Two fingers of a robot hand swivel together through 90°, driven by a row of meshing wheels 22 mm apart. This is the wheel on a finger's stem. The yearly number is 80, and one design must serve both fingers.

The stem is Ø9.96 with a flat 4.5 mm from its axis. Heights count downward from the lower face of its ball bearing, whose inner ring (Ø10 bore, Ø13 outside) must be held up by this part without touching the outer ring. A Ø16 hole in the palm surrounds the stem down to 2 mm; below that there is free space. The stem ends at 14 mm. The mating wheel has module 1, 22 teeth and a 20° pressure angle, and lies between 8 and 13 mm.

The flat faces along the row, toward the mate on one finger and away from it on the other. On that line the mate's nearest tooth stands a quarter pitch off centre, counterclockwise about the mate's axis as seen from the bearing. Torque is 0.8 N m, with peaks of 1.4. The wheel must come off for service.

Spacing and mate fix module 1 and 22 teeth. At peak a tooth carries 1.4 / 0.011 = 127 N. With 5 mm of width and a form factor of about 0.33 that is 77 MPa, which steel C45 bears without hardening. The blank is turned and the teeth are hobbed.

Above the teeth a Ø16 hub rises to 2.5 mm below the bearing, just short of the palm. From there a Ø12.5 collar goes on through the palm's hole and touches only the inner ring.

An M3 set screw in the hub, 5 mm below the bearing, presses on the stem's flat. It holds the torque and lets the wheel come off. From the flat to the hub's surface it is 3.5 mm, enough for a screw 3 mm long.

The screw stands a quarter of a pitch, 4.1°, beside a tooth's centre. With an even number of teeth the opposite side has the same offset, so one wheel fits both fingers.

The part in FreeCAD (millimetres):

```python
"""Knuckle gear, about the stem's axis. z points up, and the bearing's lower face lies at z = 222."""

import math
import FreeCAD as App
import Part
from FreeCAD import Vector

PALM_TOP = 229
STEM = 10
STEM_BEARING_WIDTH = 7
STEM_COLLAR = 12.5
GEAR_MODULE = 1
GEAR_TEETH = 22
GEAR_Z = 209
GEAR_WIDTH = 5
GEAR_HUB = 16
GEAR_TOP = 219.5
BACKLASH = 0.08
SET_SCREW_Z, SET_SCREW_ANGLE = 217, 90 + 90 / GEAR_TEETH


def polar(diameter, angle):
    return diameter / 2 * math.cos(math.radians(angle)), diameter / 2 * math.sin(math.radians(angle))


def section(outline):
    """Half section of a turned piece."""
    points = [Vector(diameter / 2, 0, z) for diameter, z in outline]
    return Part.Face(Part.makePolygon(points + points[:1]))


def gear_profile():
    """Involute teeth of 20 degrees, the first one on x."""
    pitch = GEAR_MODULE * GEAR_TEETH / 2
    base, root, tip = pitch * math.cos(math.radians(20)), pitch - 1.25 * GEAR_MODULE, pitch + GEAR_MODULE

    def involute(r):
        angle = math.acos(base / max(r, base))
        return math.degrees(math.tan(angle) - angle)

    def flank(r):
        return 90 / GEAR_TEETH - math.degrees(BACKLASH / 2 / pitch) + involute(pitch) - involute(r)

    edges = []
    for tooth in range(GEAR_TEETH):
        middle, gap = tooth * 360 / GEAR_TEETH, 360 / GEAR_TEETH
        rising, falling = [
            [Vector(*polar(2 * r, middle + k * flank(r)), GEAR_Z) for r in (root, base, pitch + 0.2, tip)]
            for k in (-1, 1)
        ]
        after = Vector(*polar(2 * root, middle + gap - flank(root)), GEAR_Z)
        edges += [
            Part.LineSegment(rising[0], rising[1]).toShape(),
            Part.Arc(rising[1], rising[2], rising[3]).toShape(),
            Part.LineSegment(rising[3], falling[3]).toShape(),
            Part.Arc(falling[3], falling[2], falling[1]).toShape(),
            Part.LineSegment(falling[1], falling[0]).toShape(),
            Part.LineSegment(falling[0], after).toShape(),
        ]
    return Part.Face(Part.Wire(edges))


def hub_outline(bore):
    """Corners (diameter, z) of the hub and collar, with chamfers of 0.3."""
    face, top = GEAR_Z + GEAR_WIDTH, PALM_TOP - STEM_BEARING_WIDTH
    return [
        (bore, face),
        (GEAR_HUB, face),
        (GEAR_HUB, GEAR_TOP - 0.3),
        (GEAR_HUB - 0.6, GEAR_TOP),
        (STEM_COLLAR, GEAR_TOP),
        (STEM_COLLAR, top),
        (bore + 0.6, top),
        (bore, top - 0.3),
    ]


bore = STEM

hub = section(hub_outline(bore)).revolve(Vector(0, 0, 0), Vector(0, 0, 1), 360)
teeth = gear_profile().extrude(Vector(0, 0, GEAR_WIDTH))
teeth = teeth.cut(Part.makeCylinder(bore / 2, GEAR_WIDTH, Vector(0, 0, GEAR_Z)))
gear = teeth.fuse(hub)

# Set screw, through one side of the hub
way = Vector(*polar(2, SET_SCREW_ANGLE), 0)
gear = gear.cut(Part.makeCylinder(3 / 2, GEAR_HUB, Vector(0, 0, SET_SCREW_Z), way))

result = gear
Part.show(result)
```
